- A glass lifter's yoke tilts on a pin below a fixed lift bar. This part keeps the yoke from swinging past upright.
- Datum: the pin's axis. "Out" is away from the glass.
- Fixed side: the lift bar's flat back face, 62 mm out, which begins 67 mm up.
- Moving side: a hardened plate on the yoke, 45 mm wide. Upright, its front face is 40 mm out. The face is straight up to nearly 80 mm, then slopes back.
- The yoke must be able to pass upright by 1 to 2°, so that its latch can drop. Welding scatter must not use up this play.
- Two plates 50 mm apart enclose the space.
- The yoke also tilts by 90° the other way. Its 30 mm spindle then points up between the plates, 33 to 63 mm out, and ends 50 mm up.
- Load: a crew pushing with 400 N a metre from the pin, about 6 kN at the stop.
- 200 a year, used outdoors.

A small lug on the fixed bar is enough, since it only meets a hand push. It is laser cut from 10 mm S355, which welds readily to the bar, and stands on edge in the middle of the 50 mm space.

Its root takes 20 mm of the bar's back face, from 68 to 88 mm above the pin. From there it slants down to a flat nose between 54 and 66 mm. The nose therefore lands on the straight part of the moving plate, nearly 14 mm below the slope. Its underside clears the end of the tilted yoke's spindle by 4 mm.

The nose stands 41.5 mm out, which leaves 1.5 mm of play. At 66 mm from the pin that is 1.3°, enough for the latch. But the least play, 1°, takes 1.15 mm, so welding may bring the nose only 0.35 mm nearer, and a lug commonly moves more than that. It must therefore be tacked against a gauge set from the pin's holes. The play is checked after welding, and the nose filed back if less than 1.2 mm is left.

The slanted neck is about 13.6 mm deep. With 6 kN acting some 7 mm off its middle, it carries roughly 165 MPa, under half the yield.

The part in CadQuery (millimetres):

```python
"""Upright stop. x is out and y is up; the pin's axis lies at (128, 48)."""

import cadquery as cq

YOKE_FRONT = 150
CATCH_T = 18
BAR_D = 60
BAR_FRONT = 250
BAR_BACK = BAR_FRONT - BAR_D
UPRIGHT_STOP_T, UPRIGHT_PLAY = 10, 1.5  # the play lets the latch bar drop behind the catch; to be checked after welding
UPRIGHT_STOP = [(BAR_BACK, 136), (YOKE_FRONT + CATCH_T + UPRIGHT_PLAY, 114), (YOKE_FRONT + CATCH_T + UPRIGHT_PLAY, 102), (176, 102), (BAR_BACK, 116)]

result = cq.Workplane("XY").polyline(UPRIGHT_STOP).close().extrude(UPRIGHT_STOP_T)
```
